Two slots in a computer take long circuit cards, whose far ends need to be steadied. Design the bracket that holds their two bought nylon rails, 150 a year. Measure from the inner face of the side wall and the top of the floor, both bare steel that can be spot welded before painting.

Rail centres are 17.9 and 38.2 mm from the wall. Each rail snaps in with two 4.5 mm split pegs, at heights 41 and 121 mm, made for 1 mm sheet. The heaviest card weighs about 0.45 kg, so with the box on its side its rail takes about 2 N.

A fan stands 4 mm behind the rails' back face and blows toward the cards. Its bore is 76 mm, centred 69 mm from the wall and 71 mm up; keep out of its stream as far as you can. A swinging frame passes over at height 143 mm.

The load is only a couple of newtons, so the fan decides the shape. The pegs call for 1 mm sheet, and 1 mm DC01 steel also leaves 3 mm to the fan. The blank is laser cut, folded, spot welded and coated with the case.

The plate is cut away between heights 47 and 115 mm, from 23.9 mm off the wall outward. What remains is an upright beside the wall, 7 mm clear of the fan's bore, with an arm at top and bottom for the outer rail's pegs. Across the middle of the stream only that rail is left.

Two 14 mm flanges, one on the wall and one on the floor, turn toward the cards, away from the fan. They hold the plate square and give room for the welds. Peg holes are 4.6 mm, the sheet ends 6 mm beyond the outer ones' centres, and the top stops at 137 mm, 6 mm under the frame.

The part in CadQuery (millimetres):

```python
"""Guide bracket. Carries the rails of the two long slots; it is cut away behind the fan.

x counts from the middle of the case, with the wall's inner face at -83. y is the height from
the floor's underside, 1 mm below its top. z points to the fan, from the rails' back face.
"""

import math

import cadquery as cq

WIDTH = 168
T, R = 1, 1  # sheet, inside radius of every bend
BEND = R + T
RELIEF = 1
SIDE_Y = WIDTH / 2
FLANGE_W = 14
SLOT_PITCH = 20.32
SLOTS = [-58 + k * SLOT_PITCH for k in range(6)]
CARD_OFFSET = 7.1
RAILS_Y = [y - CARD_OFFSET for y in SLOTS[:2]]  # the other slots take half-length cards
GUIDE_H = 138
PEG_D = 4.5
PEGS_Z = (42, 122)
PEG_LAND = 6


def flange(plane, origin, corner, length):
    """A square bend and its leg. The sheet runs toward the outer corner and turns down."""
    u, v = corner + BEND, T - BEND  # centre of the bend
    c = math.sqrt(0.5)
    return (
        cq.Workplane(plane, origin=origin)
        .moveTo(u, T)
        .threePointArc((u - BEND * c, v + BEND * c), (corner, v))
        .lineTo(corner, T - FLANGE_W)
        .lineTo(corner + T, T - FLANGE_W)
        .lineTo(corner + T, v)
        .threePointArc((u - R * c, v + R * c), (u, v + R))
        .close()
        .extrude(length)
    )


wall, foot, edge = T - SIDE_Y, T + BEND, RAILS_Y[-1] + PEG_LAND
left, bottom = wall + BEND, foot + RELIEF
inner = RAILS_Y[0] + PEG_LAND

bracket = (
    cq.Workplane("XY")
    .polyline(
        [
            (left, bottom),
            (left + RELIEF, bottom),
            (left + RELIEF, foot),
            (edge, foot),
            (edge, PEGS_Z[0] + PEG_LAND),
            (inner, PEGS_Z[0] + PEG_LAND),
            (inner, PEGS_Z[1] - PEG_LAND),
            (edge, PEGS_Z[1] - PEG_LAND),
            (edge, GUIDE_H),
            (left, GUIDE_H),
        ]
    )
    .close()
    .pushPoints([(y, z) for y in RAILS_Y for z in PEGS_Z])
    .circle((PEG_D + 0.1) / 2)
    .extrude(T)
)
# the normal of XZ is -Y, so the side flange is extruded backwards
bracket = bracket.union(flange("XZ", (0, bottom, 0), wall, -(GUIDE_H - bottom)))
bracket = bracket.union(flange("YZ", (left + RELIEF, 0, 0), T, edge - left - RELIEF))

result = bracket
```
